For 3.2 mm blind rivets a rivet gun needs an exchangeable tip that bears on the rivet's flange while the 1.9 mm mandrel is pulled through it. It screws into an M6 x 0.75 hole through the tool's 6 mm thick front wall, whose outer face is the datum. Inside, with the handles open, two jaws 1.5 mm apart wait to be spread: the hollow between their bevelled ends is 4 mm wide at 6.8 mm behind the face, and they open 0.44 mm for each millimetre that whatever spreads them reaches deeper. They must open just wider than the mandrel's way, since any more wastes stroke. The user changes it with a spanner that has a 10.3 mm hexagon hole. The tool's proof load of 8 kN presses on it. It must be told from two other sizes at a glance, and resist rain. Yearly need: 50,000.

The bore is 2.2 mm, which gives the mandrel 0.3 mm. To open the jaws just past that, the tail reaches 8.8 mm behind the face: 1.5 + 2.0 x 0.44 = 2.4 mm. Its end is a blunt cone, 4 mm at the tip, that wedges the jaws apart.

In front a cone tapers from 6.5 to 4.8 mm. Inside the chamfer its end face is 4.2 mm across, so the proof load puts 8000/10 = 800 MPa on it. Soft steel would crush, so the piece is turned from C45 and hardened to about 45 HRC.

The pull presses the 10 mm hexagon against the tool's face, so the thread only holds the piece in place. A 1 mm relief behind the hexagon lets it seat flat. Zinc plating resists rust, and red lacquer marks the size.

CAD program (CadQuery, mm):

```python
"""Small nosepiece."""

from math import cos, radians, tan
import cadquery as cq


def slope(angle):
    return tan(radians(angle))


HEX, HEX_HEIGHT, TIP_HEIGHT, CHAMFER = 10, 2.5, 6, 0.3  # for a 10 mm spanner
NOSEPIECES = {3.2: (2.2, 6.5, 4.8), 4.0: (2.7, 8.2, 6.4), 4.8: (3.2, 8.6, 7)}  # rivet: bore, the cone's root and tip
THREAD = 6
THREAD_END = 6
RELIEF_D = 5
RELIEF = 1
SHANKS = {3.2: 8.8, 4.0: 9.9, 4.8: 11}  # each one's tail opens the jaws just wider than its bore
TAIL_D, TAIL_TIP_D = 5, 4
BEVEL = 30


def nosepiece_sections(rivet):
    """From the cone's tip to the hexagon, and from the tail's tip to the hexagon."""
    _, root, tip = NOSEPIECES[rivet]
    front, corner = -HEX_HEIGHT - TIP_HEIGHT, HEX / 2 + 1
    cone = [(tip / 2 - CHAMFER, front), (tip / 2, front + CHAMFER), (root / 2, -HEX_HEIGHT),
            (HEX / 2 - CHAMFER, -HEX_HEIGHT), (corner, -HEX_HEIGHT + (1 + CHAMFER) * slope(30))]
    shank = [(TAIL_TIP_D / 2, SHANKS[rivet]), (TAIL_D / 2, SHANKS[rivet] - (TAIL_D - TAIL_TIP_D) / 2 * slope(BEVEL)),
             (TAIL_D / 2, THREAD_END + (THREAD - TAIL_D) / 2), (THREAD / 2, THREAD_END), (THREAD / 2, RELIEF),
             (RELIEF_D / 2, RELIEF), (RELIEF_D / 2, 0), (corner, 0)]
    return cone, shank


rivet = 3.2

cone, shank = nosepiece_sections(rivet)
hexagon = cq.Workplane("XY").polygon(6, HEX / cos(radians(30))).extrude(2 * SHANKS[rivet], both=True)

result = (
    cq.Workplane("XZ")
    .polyline([(0, cone[0][1]), *cone, *reversed(shank), (0, SHANKS[rivet])])
    .close()
    .revolve(360, (0, 0, 0), (0, 1, 0))
    .intersect(hexagon)
    .faces(">Z")
    .workplane()
    .hole(NOSEPIECES[rivet][0])
)
```
